- Insulates the underside of a chiller's coolant bath from the steel shelf that carries it. The bath may be at -10 °C in a room at 22 °C with a dew point of 11 °C.
- Bears the filled bath, about 7 kg, on its 133 × 285 mm floor plate.
- Side insulation, 20 mm thick, surrounds the bath's 129 × 281 mm walls (21 mm corner radii) and needs support from below.
- Fittings hang from the bath and pass through part and shelf as the bath is lowered. From the bath's centre (right, rearward), in mm: 14 mm neck at (42, -93), 10 mm neck at (-42, -63), 19 mm boss at (0, -98), and 9.5 mm coil tails at (-20, 118) and (-20, 67).
- Foam lagging is fitted round each fitting afterwards, up against the underside of the shelf, and covers the shelf's 22 mm holes.
- The necks are 23 mm long and must emerge below the 1.5 mm shelf, so the part can be 21.5 mm thick at most.
- Quantity: 400 a year.

The shelf must stay above 11 °C or it will drip on what lies below. I cut the part from 20 mm closed-cell EPDM foam, which does not soak up water. At 0.04 W/mK, with 8 W/m²K to still air, the shelf settles at 22 − 32 × 0.125 / (0.5 + 0.125) = 15.6 °C. The necks still emerge 1.5 mm below the shelf.

Foam can also carry the bath. Spread over the floor plate, 70 N / 0.037 m² is only about 1.9 kPa, so no rigid supports need to bridge the insulation.

The outline is 169 × 321 mm with 41 mm corner radii. It ends flush with the side insulation, which stands on its margin without a gap.

Five holes let the fittings through. Those for the large neck and the boss are 0.2 mm over size, to keep air out. The small neck and the coil tails get 14.2 mm holes, which leave over 2 mm all round as the bath comes down. The lagging under the shelf then closes these gaps to the room's damp air.

CAD program (CadQuery, mm):

```python
"""Foam floor, placed as in the chiller: x runs right from its middle, y rearward from its front, z up from the ground.

The bath's centre is at x = 0, y = 233; the part's underside is at z = 407.
"""

import cadquery as cq

T = 1
SHELF_Z = 407
TUBE_D = 9.5
BATH_W = 127
BATH_L = 279
BATH_R = 20
BATH_Y = 233
FOAM = 20
COIL_YS = (115, 351)
COIL_IN = (-20, COIL_YS[1])
COIL_OUT = (-20, 300)
SUCTION_AT = (42, 140)
DRAIN_AT = (-42, 170)
PROBE_AT = (0, 135)
HOSE, DRAIN_HOSE = 12, 8  # bores of the hoses
BOSS_D = 19
outside = T + FOAM
z = SHELF_Z
thickness = FOAM
wider = 2

holes = [(SUCTION_AT, HOSE + wider), (DRAIN_AT, DRAIN_HOSE + wider), (PROBE_AT, BOSS_D - 2 + wider), (COIL_IN, TUBE_D), (COIL_OUT, TUBE_D)]
slab = (
    cq.Workplane("XY", origin=(0, BATH_Y, z))
    .rect(BATH_W + 2 * outside, BATH_L + 2 * outside)
    .extrude(thickness)
    .edges("|Z")
    .fillet(BATH_R + outside)
)
for (x, y), d in holes:
    slab = slab.cut(
        cq.Workplane("XY", origin=(x, y, z))
        .circle(max(d, 0.7 * thickness) / 2 + 0.1)
        .extrude(thickness)
    )

result = slab
```
